In a short circuit the contact linkage tries to throw one of two horizontal shafts forward. A flat stay holds each shaft; your part carries both stays back to the insulating bars and a steel beam, and earths them.

Datum: the bars' front plane, heights from the cabinet's underside, distances left of its centre. The stays lie against your part's outboard face at 177. Each is 6 mm thick and has two 10 mm fitted bolts with shoulders 10 mm long, 95 mm in front of the plane, 23 mm above and below heights 950 and 1363. Behind, M8 holes stand at 157: in the bars at 905, 950, 995, 1124, 1318, 1363 and 1408, and in the beam at 419, 525 and 617, where its paint is left off.

Live metal comes to 104 on the inboard side and 216 outboard; keep 25.4 mm of air. One stay at a time pulls 17 kN forward. We build 150 a year.

The pull runs forward in the plane of the stays, so I put a deep leg against them and a narrow foot against the bars: one 5 mm angle, laser cut and bent.

The leg is 125 mm deep, which leaves 30 mm beyond the fitted bolts. Each bolt's shoulder reaches 4 mm into the leg, past the stay, and presses 8.5 kN on 10 × 4 mm, or 213 MPa. These holes are reamed so that both bolts share the load.

The foot is the weak place. It bends between the leg and the M8 bolts, 17.5 mm away, and the thin stay hardly keeps the leg from tipping, so the foot takes the whole moment at the bolts. The pull runs in the middle of the stay, at 180, so its arm is 23 mm. Taking 150 mm of its length as working, 17,000 × 23 over its full plastic section, 150 × 5² / 4, gives about 417 MPa. That is past S355, the steel specified so far, in which the foot would not hold. The steel must change to S500MC, which can be bent to the 7.5 mm inside radius. Its surface still yields, since the elastic sum, over 150 × 5² / 6, gives 626 MPa. The foot then holds but may keep a slight bend, so check it after a short circuit.

The foot is 30 mm wide and turns inboard, ending at 147, well clear of live metal. Zinc plating keeps the beam joint conducting. Three further 9 mm holes, at 1026, 1439 and 1669, carry no bolt.

CAD program (build123d, mm):

```python
"""Left upright. x runs from its outboard face, 177 left of the cabinet's centre, toward that centre; y runs back from the bars' front plane, and z up from the cabinet's underside."""

import math
from build123d import *

MOUNT_Y = 600
EARTH_SCREW = 5
UPRIGHT_EARTH = (490, -60)
NORMAL_Z = 1363
EMERGENCY_Z = 950
STATIONS = (NORMAL_Z, EMERGENCY_Z)
MEMBER_Z0 = 376
MEMBER_Z1 = 1696
MIDDLE_Z = 1124
FIXED_Z = 76
UPRIGHT_X0, UPRIGHT_X1, UPRIGHT_T, UPRIGHT_Y, UPRIGHT_BOLT_X = 147, 177, 5, 475, 157
STAY_BOLTS = [(130, -23), (130, 23)]
FITTED_D = 10
STAY_ANCHORS = (-45, 0, 45)
BEAM_MID_Z = (419, 525, 617)
SENSOR_BOLTS = [(500, 740), (500, 800)]
SHAFT_Y = 375
CUT = Mode.SUBTRACT


def shifted(points, by):
    return [(a + by[0], b + by[1]) for a, b in points]


def facing_up(edges):
    face = Face(Wire(edges))
    return face if face.normal_at().Z > 0 else -face


def outline(*corners):
    """A polygon; a corner (a, b, r) is rounded."""
    spots, bends = [Vector(*c[:2]) for c in corners], []
    for k, (corner, here) in enumerate(zip(corners, spots)):
        r = corner[2] if len(corner) > 2 else 0
        back, ahead = (spots[k - 1] - here).normalized(), (spots[(k + 1) % len(spots)] - here).normalized()
        half = math.radians(back.get_angle(ahead)) / 2
        reach = r / math.tan(half)
        bends.append((here + back * reach, here + (back + ahead).normalized() * (r / math.sin(half) - r), here + ahead * reach) if r else (here,))
    edges = []
    for last, bend in zip(bends[-1:] + bends, bends):
        if (bend[0] - last[-1]).length > 1e-6:
            edges.append(Edge.make_line(last[-1], bend[0]))
        if len(bend) == 3:
            edges.append(Edge.make_three_point_arc(*bend))
    return facing_up(edges)


def circles(d, centres=((0, 0),)):
    return [Face(Wire.make_circle(d / 2, Plane((a, b, 0)))) for a, b in centres]


def folded(t, *path, r=None):
    """The section of a folded sheet, which lies to the left of the path; the inside radius is r, or t."""
    r, spots = r or t, [Vector(*p) for p in path]
    lefts = [Vector(0, 0, 1).cross(b - a).normalized() for a, b in zip(spots, spots[1:])]
    near, far = [], []
    for here, before, after in zip(spots, lefts[:1] + lefts, lefts + lefts[-1:]):
        there, turn = here + (before + after) * (t / (1 + before.dot(after))), before.cross(after).Z
        radii = (0, 0) if abs(turn) < 1e-6 else (r + t, r) if turn > 0 else (r, r + t)
        near.append((here.X, here.Y, radii[0]))
        far.append((there.X, there.Y, radii[1]))
    return outline(*near, *far[::-1])


def pad(axis, start, end, *faces, mode=Mode.ADD):
    """Extrudes a sketch along an axis; its coordinates are (y, z) for X, (x, z) for Y and (x, y) for Z."""
    plane, way = {"X": (Plane.YZ.offset(start), (1, 0, 0)), "Y": (Plane.XZ.offset(-start), (0, 1, 0)), "Z": (Plane.XY.offset(start), (0, 0, 1))}[axis]
    extrude([plane.location * f for f in faces], amount=end - start, dir=way, mode=mode)


def pocket(axis, start, end, *faces):
    pad(axis, start, end, *faces, mode=CUT)


def holes(axis, start, end, d, centres=((0, 0),)):
    pocket(axis, start, end, *circles(d, centres))


LEFT = (-1, 0, 0)
BAR_END_Z = [z + FIXED_Z for z in STATIONS] + [MIDDLE_Z]
UPRIGHT_BOLT_Z = [MIDDLE_Z] + [z + dz for z in STATIONS for dz in STAY_ANCHORS]
hand = LEFT

with BuildPart() as part:
    pad("Z", MEMBER_Z0, MEMBER_Z1, folded(UPRIGHT_T, (0, UPRIGHT_Y - MOUNT_Y), (0, 0), (UPRIGHT_X0 - UPRIGHT_X1, 0), r=7.5))
    holes("Y", -UPRIGHT_T, 0, 9, [(UPRIGHT_BOLT_X - UPRIGHT_X1, z) for z in {*UPRIGHT_BOLT_Z, *BAR_END_Z, *BEAM_MID_Z, MEMBER_Z1 - 27}])
    holes("X", -UPRIGHT_T, 0, FITTED_D, [hole for z in STATIONS for hole in shifted(STAY_BOLTS, (SHAFT_Y - MOUNT_Y, z))])
    if hand == LEFT:
        mirror(about=Plane.YZ, mode=Mode.REPLACE)
    else:
        holes("X", -UPRIGHT_T, 0, 9, shifted(SENSOR_BOLTS, (-MOUNT_Y, 0)))
        holes("X", -UPRIGHT_T, 0, EARTH_SCREW, shifted([(-MOUNT_Y, z) for z in STATIONS], UPRIGHT_EARTH))

result = part.part
```
